An outboard's propeller shaft carries two bevel gears that always turn, in opposite directions. Your part slides between them and locks one or the other to the shaft, or neither.

The datum is the midpoint between the gears, on the shaft's axis. The shaft is 15.92 mm thick there. A 4 mm cross pin, sliding in a slot in the shaft, moves your part 4 mm each way and passes its torque to the shaft. Each gear has a floor 14.5 mm from the datum. Two lugs stand 3 mm up from it, between 8.5 and 12.5 mm radius, and their flat sides lie 4.1 mm off a line through the axis.

A screw head on the pinion comes within 13.4 mm of the axis. Neutral needs 1 mm clearance.

Torque reaches 32 Nm before a shear pin breaks. Gears engage at idle, with a knock, in oil. 5,000 a year.

The ends take knocks and the bore slides under load, so the part needs a hard skin over a tough core. I turn it from 16MnCr5, mill the ends, ream the pin hole, case harden to 58 HRC and grind the bore.

It is a sleeve with a 16 mm bore, 24 mm outside, which passes the pinion's screw with 1.4 mm to spare. Across each end stands a tang 8 mm wide and 3.5 mm high, whose flat sides meet the flat sides of the lugs.

The length over the tangs is 20.8 mm. In neutral that leaves 1.1 mm to the lugs on each side. After 4 mm of travel the tang overlaps the lugs by 2.9 mm and stops 0.1 mm short of the gear's floor.

At 32 Nm each contact carries about 1,700 N on 11 mm², or 155 MPa, which the hardened faces take.

The model, in CadQuery:

```python
"""Dog."""

import cadquery as cq

DOG_TANG = 8
DOG_HALF = 10.4
DOG_BORE = 16
DOG_D = 24
DOG_STEP = 3.5
DOG_HOLE = 4

dog = (
    cq.Workplane("XY")
    .circle(DOG_D / 2)
    .circle(DOG_BORE / 2)
    .extrude(DOG_HALF, both=True)
)

# steps either side of the tang, at both ends
steps = (
    cq.Workplane("YZ")
    .rarray(DOG_TANG + 10, 2 * DOG_HALF, 2, 2)
    .rect(10, 2 * DOG_STEP)
    .extrude(DOG_D / 2 + 1, both=True)
)

# reamed cross hole through both walls
cross_hole = cq.Workplane("XZ").circle(DOG_HOLE / 2).extrude(DOG_D / 2 + 1, both=True)

result = dog.cut(steps).cut(cross_hole)
```
